Design the cover for the back of a robot hand's palm, 1,000 a year, for dry indoor use with knocks. X runs forward from the arm's face, Y to the thumb and Z out of the back, from the wrist axis. A Ø52 neck ends at X 41. A palm cover meets this part at Z 0, with half widths of 35.4 at X 57, 38 at 66, 39.8 at 80, 40.35 at 100 and 39.6 at 136. Its thumb-side edge has a notch from X 46.7 to 74, which this part must close down to about Z −7. The frame's sides, at Y ±37, have M2 threads at X 76.5 and 122.5, Z 4.2. Servos beneath rise to Z 15.4 between X 83 and 120; their rods run on to the fingers, in line with the knuckles, and still reach Z 10.2 near X 126. Four fingers hinge near X 136, 19.3 apart, and their backs turn at up to 9.5 from the hinge line, which lies at Z 0.

It carries no grip load, but must take knocks and look the same on every hand. PC-ABS is tough, and 1,000 a year pays for a mould. The general wall is 1.5 mm.

The section changes from a half circle at the neck to a raised panel, up to Z 20.5, which clears the servos. In front, a steep step drops to a low lip with a crest over each knuckle. The crest is at Z 11.9 outside and about 10.5 inside, so a finger's back passes about 1 mm below it. The servos' rods pass closer, about 0.3 mm below it near X 126, so the crest must not be made lower or thicker inside. A skirt 7 mm deep closes the thumb's notch; at its top it is about 1.4 mm thick, but 1.2 mm behind X 56.5, where it slants in toward the neck.

Four pads inside end within 0.05 mm of the frame's sides, so the screws clamp solid plastic and do not pull the wall in. The countersunk side holes are drilled in a jig after moulding; moulded in, they would need slides in a tool that otherwise opens straight. There is also a shallow round dimple near the wrist.

CAD program (CadQuery, mm):

```python
"""Back cover."""

import math
import cadquery as cq

PITCH = 19.3
FINGERS = {"index": (136.6, 1.5 * PITCH, 2, 47, 31), "middle": (137, 0.5 * PITCH, 0, 49.3, 40),
           "ring": (136.7, -0.5 * PITCH, -3, 47, 46), "little": (135.3, -1.5 * PITCH, -6, 41.3, 39)}
WRIST = 52
NECK_END = 41
NECK_DRAFT = 0.6
FRAME_SIDE = 37
WALL, COVER_GAP = 1.5, 0.3
NOTCH, SKIRT_DEEP, SKIRT_WALL = (46.7, 74), 7, 1.4                  # at the thumb's root
SKIRT = [(NOTCH[0] + COVER_GAP, 29.7), (56.5, 35.25), (59.5, 36.2), (63, 37.2), (66, 37.95), (70, 38.7), (NOTCH[1] - COVER_GAP, 39.2)]
BACK_SCREWS, BACK_SCREW_Z = [(76.5, 39.1), (122.5, 39.5)], 4.2      # X, and Y of the head
PANEL = [(56.5, 35.3, 11.5, 19.5, 18), (66, 38, 13.3, 22.3, 19.8), (80, 39.8, 14.8, 25.2, 20.5),
         (100, 40.35, 14.6, 27, 19.6), (133, 39.9, 12.4, 27.4, 17)]       # X, half width, shoulder, half panel, top
CUFF, CUFF_CROWN = (49, 31, 12.2, 16.6, 22.1), 2.4
DIMPLE, DIMPLE_BALL = (55, 0, 32.7), 14
LIP_SIDE, LIP_CREST, LIP_VALLEY, LIP_BLEND = 39.6, 11.9, 9.8, (126.5, 133)
LIP_SHOULDER, LIP_HOLLOW = 3.5, 2.4                                 # the lip's shoulders are fuller inside, where the outer fingers' shells pass
BACK_HEADS = [cq.Plane((x, side * y, BACK_SCREW_Z), (1, 0, 0), (0, side, 0)) for x, y in BACK_SCREWS for side in (1, -1)]


def belt(*wheels):
    """The edges of a belt laid anticlockwise round wheels (x, y, r); it passes inside those with a negative radius."""
    normals = [math.atan2(b[1] - a[1], b[0] - a[0]) - math.acos((a[2] - b[2]) / math.dist(a[:2], b[:2]))
               for a, b in zip(wheels, wheels[1:] + wheels[:1])]

    def rim(wheel, angle):
        return cq.Vector(wheel[0] + wheel[2] * math.cos(angle), wheel[1] + wheel[2] * math.sin(angle), 0)

    edges = []
    for k, wheel in enumerate(wheels):
        on, off = normals[k - 1], normals[k]
        if wheel[2]:
            wrap = (off - on) % math.copysign(math.tau, wheel[2])
            edges.append(cq.Edge.makeThreePointArc(rim(wheel, on), rim(wheel, on + wrap / 2), rim(wheel, off)))
        edges.append(cq.Edge.makeLine(rim(wheel, off), rim(wheels[(k + 1) % len(wheels)], off)))
    return edges


def rounded(*corners):
    """The edges round anticlockwise corners (x, y, fillet radius)."""
    wheels = []
    for k, (x, y, radius) in enumerate(corners):
        corner = cq.Vector(x, y, 0)
        back, on = ((cq.Vector(*corners[(k + step) % len(corners)][:2], 0) - corner).normalized() for step in (-1, 1))
        sine = on.cross(back).z
        centre = corner + (back + on) * (radius / abs(sine) if radius else 0)
        wheels.append((centre.x, centre.y, math.copysign(radius, sine)))
    return belt(*wheels)


def across(x):
    return cq.Location(cq.Plane.named("YZ", (x, 0, 0)))


def even(rows, count):
    """Rows at even steps of x, on curves through the given ones that never overshoot them."""
    rates = [[(v - u) / (b[0] - a[0]) for u, v in zip(a, b)] for a, b in zip(rows, rows[1:])]
    slopes = [rates[0], *([2 * p * q / (p + q) if p * q > 0 else 0 for p, q in zip(a, b)] for a, b in zip(rates, rates[1:])), rates[-1]]
    out = []
    for i in range(count):
        x = rows[0][0] + (rows[-1][0] - rows[0][0]) * i / (count - 1)
        k = min(sum(row[0] <= x for row in rows), len(rates)) - 1
        step = rows[k + 1][0] - rows[k][0]
        t = (x - rows[k][0]) / step
        out.append([(1 + 2 * t) * (1 - t) ** 2 * a + t * (1 - t) ** 2 * step * p + t * t * (3 - 2 * t) * b + t * t * (t - 1) * step * q
                    for a, b, p, q in zip(rows[k], rows[k + 1], slopes[k], slopes[k + 1])])
    return out


def panel_section(x, half, shoulder, panel, top, wall=0.0, crown=0.5):
    """The back's section: steep side, round shoulder, bevelled flank and a slightly crowned panel."""
    side = [(half - wall, 0, 0), (half - wall - 1.1, shoulder - 0.7 * wall, 3 - wall), (panel - 0.2 * wall, top - crown - wall, 0)]
    edges = rounded(*side, *[(-y, z, r) for y, z, r in reversed(side)])
    edges[3] = cq.Edge.makeThreePointArc(edges[3].startPoint(), cq.Vector(0, top - wall, 0), edges[3].endPoint())
    return cq.Wire.assembleEdges(edges).moved(across(x))


def wrist_section(x, radius):
    """A half circle."""
    marks = [0, 17, 29, 58, 122, 151, 163, 180]
    arcs = [cq.Edge.makeCircle(radius, cq.Vector(0, 0, 0), cq.Vector(0, 0, 1), a, b) for a, b in zip(marks, marks[1:])]
    base = cq.Edge.makeLine(cq.Vector(-radius, 0, 0), cq.Vector(radius, 0, 0))
    return cq.Wire.assembleEdges([*arcs, base]).moved(across(x))


def lip_section(x, wall):
    """Four scallops, one over each knuckle."""
    side, crest, shoulder = LIP_SIDE - wall, LIP_CREST - wall, LIP_HOLLOW if wall else LIP_SHOULDER
    waves = [(PITCH * k / 2, crest if k % 2 else LIP_VALLEY - wall) for k in range(3, -4, -1)]
    section = (
        cq.Workplane("YZ", origin=(x, 0, 0))
        .moveTo(side, 0)
        .bezier([(side - 0.3, 0.7 * crest), (side - shoulder, crest), waves[0]], includeCurrent=True)
    )
    for a, b in zip(waves, waves[1:]):
        section = section.bezier([(a[0] - 4, a[1]), (b[0] + 4, b[1]), b], includeCurrent=True)
    return section.bezier([(shoulder - side, crest), (0.3 - side, 0.7 * crest), (-side, 0)], includeCurrent=True).close()


def back_body(wall):
    """Cuff, raised panel and knuckle lip as one solid; with a wall, the room inside them."""
    panel = cq.Solid.makeLoft([panel_section(*row, wall) for row in even(PANEL, 10)])
    # steep step behind the knuckles
    outline = rounded((40, -50, 0), (128.5 - wall, -50, 0), (132.2 - wall, 0, 600), (129.3 - wall, 50, 0), (40, 50, 0))
    step = cq.Workplane("XY").add(cq.Wire.assembleEdges(outline)).toPending().extrude(30, taper=18)
    cuff = cq.Solid.makeLoft([wrist_section(NECK_END, WRIST / 2 + 0.2 - 1.15 * wall),
                              panel_section(*CUFF, 1.15 * wall, CUFF_CROWN), panel_section(*PANEL[0], wall)])
    lip = lip_section(123, 0.9 * wall + 0.02 * bool(wall)).extrude(17)
    # blends from the step into the lip's valleys
    (rear, front), high, low = LIP_BLEND, LIP_CREST - 0.1 - wall, LIP_VALLEY - 0.1 - wall
    blend = (
        cq.Workplane("XZ")
        .moveTo(rear, high)
        .lineTo(rear - 3, high)
        .lineTo(rear - 3, low)
        .lineTo(front, low)
        .radiusArc((rear, high), 14)
        .close()
        .extrude(1.5 * PITCH - 0.5, both=True)
    )
    return cq.Workplane(obj=panel).intersect(step).union(cq.Workplane(obj=cuff)).union(lip).union(blend)


def dimple(radius):
    return cq.Workplane(cq.Plane(DIMPLE, (0, 0, 1), (0, -1, 0))).sphere(radius)


def back_room():
    room = back_body(WALL).cut(dimple(DIMPLE_BALL + WALL))
    # pads that bear on the frame's sides
    height = 20
    spread = height * math.tan(math.radians(NECK_DRAFT))
    foot = cq.Sketch().rect(5, 6).vertices().fillet(0.5)
    head = cq.Sketch().rect(5 + 2 * spread, 6 + 2 * spread).vertices().fillet(0.5 + spread)
    pad = cq.Workplane("XY").placeSketch(foot, head.moved(cq.Location(cq.Vector(0, 0, height)))).loft()
    for x, _ in BACK_SCREWS:
        for side in (1, -1):
            room = room.cut(pad.translate((x, side * (FRAME_SIDE + 3.05), 0)))
    return room


hollow = True

# scalloped front edge
edge = []
for x, y, *_ in reversed(list(FINGERS.values())):
    edge += [(x + 1.6, y, 24), (x - 0.6, y + PITCH / 2, 8)]
outline = rounded((NECK_END + COVER_GAP, -45, 0), (131, -45, 0), *edge[:-1], (134, 45, 0), (NECK_END + COVER_GAP, 45, 0))
front_edge = cq.Workplane("XY").add(cq.Wire.assembleEdges(outline)).toPending().extrude(30, taper=NECK_DRAFT)

cover = back_body(0).intersect(front_edge).cut(dimple(DIMPLE_BALL))

# skirt that closes the palm cover's notch
skirt_top = cq.Wire.makePolygon(
    [cq.Vector(x, y - SKIRT_WALL, 0) for x, y in SKIRT] + [cq.Vector(x, y, 0) for x, y in reversed(SKIRT)], close=True)
skirt_foot = skirt_top.offset2D(-SKIRT_DEEP * math.tan(math.radians(NECK_DRAFT)), "intersection")[0]
skirt = cq.Solid.makeLoft([skirt_top, skirt_foot.moved(cq.Location(cq.Vector(0, 0, -SKIRT_DEEP)))])
cover = cover.union(cq.Workplane(obj=skirt))

if hollow:
    cover = cover.cut(back_room())
    for head in BACK_HEADS:
        cone = cq.Solid.makeCone(1.1, 3.4, 2.3, cq.Vector(0, 0, -2.3 / 2)).moved(cq.Location(head))
        cover = cover.cut(cq.Workplane(head).cylinder(8, 1.1)).cut(cq.Workplane(obj=cone))

result = cover
```
